A battery vehicle charges while it stands at a station or climbs a wall. Sprung shoes under it pick up the current from three parallel contacts in the track. Design one contact.

- It is glued into an insulating channel 260 mm long. Datum: the channel's floor. The slot is 8 mm wide, and its side walls are 3 mm high.
- The shoe is copper-graphite, 6 mm wide and 20 mm long, with bevelled ends. Unloaded, it hangs level with the datum. It can be lifted 6 mm, and some of that must stay in reserve.
- The shoe must run clear above the side walls.
- The vehicle arrives from either end at up to 0.8 m/s.
- Current: 7.5 A at most, 36 V DC, indoors.
- Quantity: 4,500 a year.

The shoe must ride over 3 mm walls and keep some spring travel. A height of 4 mm puts the contact face 1 mm above the walls and uses 4 of the shoe's 6 mm.

Copper flat bar, 8 × 4 mm, fills the slot. At 7.5 A it carries 7.5 / 32 = 0.23 A/mm², so heating is no concern. The section is set by the shoe, not by the current.

A square end would stop the shoe dead. Both ends are therefore sawn on a slope that rises 4 mm over 6.9 mm, 30° to the track, and the shoe climbs it from either direction. That leaves 246 mm of flat contact, so the vehicle need not stop exactly. Tin plating keeps the face from tarnishing. Glue holds the part, so it needs no screw holes.

A plain bar cannot be connected: the channel covers its underside and sides, the shoe sweeps the rest, and there is no place for the lead that feeds it. A blind hole 2 mm in diameter and 2.5 mm deep therefore lies in the underside, 50 mm from one end. It leaves 32 − 2 × 2.5 = 27 mm² of the section, or 0.28 A/mm². A 1.5 mm² lead, stripped for 2.5 mm, is soldered into it before gluing, so that only insulated wire passes the track. The lead goes down through a 4 mm hole in the channel's floor and the track, in line with this one; that hole is asked of the designers of both. The part takes two saw cuts and one drilled hole.

The model, in FreeCAD:

```python
"""Conductor rail."""

import math
import FreeCAD as App
import Part
from FreeCAD import Vector

RAIL_W = 8
RAIL_H = 4
RAIL_L = 260
RAIL_RAMP = 60
LEAD_HOLE_D = 2  # blind, for the lead soldered in from below
LEAD_HOLE_DEEP = 2.5
LEAD_HOLE_Y = 50  # from one end


def make_conductor_rail():
    """Both ends are cut on a slope, for the shoes to ride up."""
    ramp = RAIL_H * math.tan(math.radians(RAIL_RAMP))
    corners = [(0, 0), (RAIL_L, 0), (RAIL_L - ramp, RAIL_H), (ramp, RAIL_H)]
    points = [Vector(-RAIL_W / 2, y, z) for y, z in corners]
    rail = Part.Face(Part.makePolygon(points + points[:1])).extrude(Vector(RAIL_W, 0, 0))
    hole = Part.makeCylinder(LEAD_HOLE_D / 2, LEAD_HOLE_DEEP, Vector(0, LEAD_HOLE_Y, 0))
    return rail.cut(hole)


result = make_conductor_rail()
Part.show(result)
```
